A spherical hydrazine tank of titanium grade 2 needs a connection at each pole; with four tanks that makes eight a year. Each is fitted while its tank is still in two open halves. The pole has a 10 mm hole in a 2.5 mm wall, and its outside is flat only to a radius of 8 mm. A titanium pipe, 6.35 mm across with a 0.7 mm wall, is later joined end to end by an orbital welding head, which needs at least 12 mm of plain tube to clamp on. The connection must end 20 mm outside the pole. It holds 22 bar, sees hydrazine or helium, and must close the hole for good, without leaving a pocket or a step inside.

I weld it to both tank and pipe, so it is made of the tank's own titanium grade 2. It is a small round part with three diameters, turned from bar in one piece.

A 9.9 mm spigot centres it in the hole. It is 2.5 mm long and ends flush with the tank's inner face, so nothing stands in the way of the last fuel. A 16 mm flange, 3 mm thick, covers exactly the flat of the pole and stops the spigot at its depth. A weld round the flange's edge would leave a crevice open to the fuel, 0.05 mm wide round the spigot and on under the flange. So I weld the spigot to the hole by electron beam from inside the open half, through the full 2.5 mm of the wall, and leave the flange's edge unwelded, so that the joint under it vents outward. Pressure on the hole then pushes with only 2.2 × 78.5 = 173 N.

From the flange a 45° cone leads down to the stub, which has the pipe's 6.35 mm and a 5 mm bore. Its last 15 mm are plain, for the welding head.

The model, in CadQuery:

```python
"""Tank port. Its spigot centres it in the pole; its stub has the pipe's size, and is long enough for the orbital welding head."""

import cadquery as cq

BOND = 0.1  # play of the spigot in the pole's hole, on diameter
TANK_T = 2.5
TANK_PORT, PORT_FLANGE, PORT_BORE = (10, 20), (16, 3), 5  # the hole in a pole, and how far the stub stands out of it
PIPE_D = 6.35


def turned(*profile):
    """Revolves a half section of (radius, height) corners about Z."""
    return cq.Workplane("XZ").polyline(profile).close().revolve(360, (0, 0), (0, 1))


spigot, (flange_d, t), length = (TANK_PORT[0] - BOND) / 2, PORT_FLANGE, TANK_PORT[1]

result = turned(
    (PORT_BORE / 2, -TANK_T),
    (spigot, -TANK_T),
    (spigot, 0),
    (flange_d / 2, 0),
    (flange_d / 2, t),
    (PIPE_D / 2 + 2, t),
    (PIPE_D / 2, t + 2),
    (PIPE_D / 2, length),
    (PORT_BORE / 2, length),
)
```
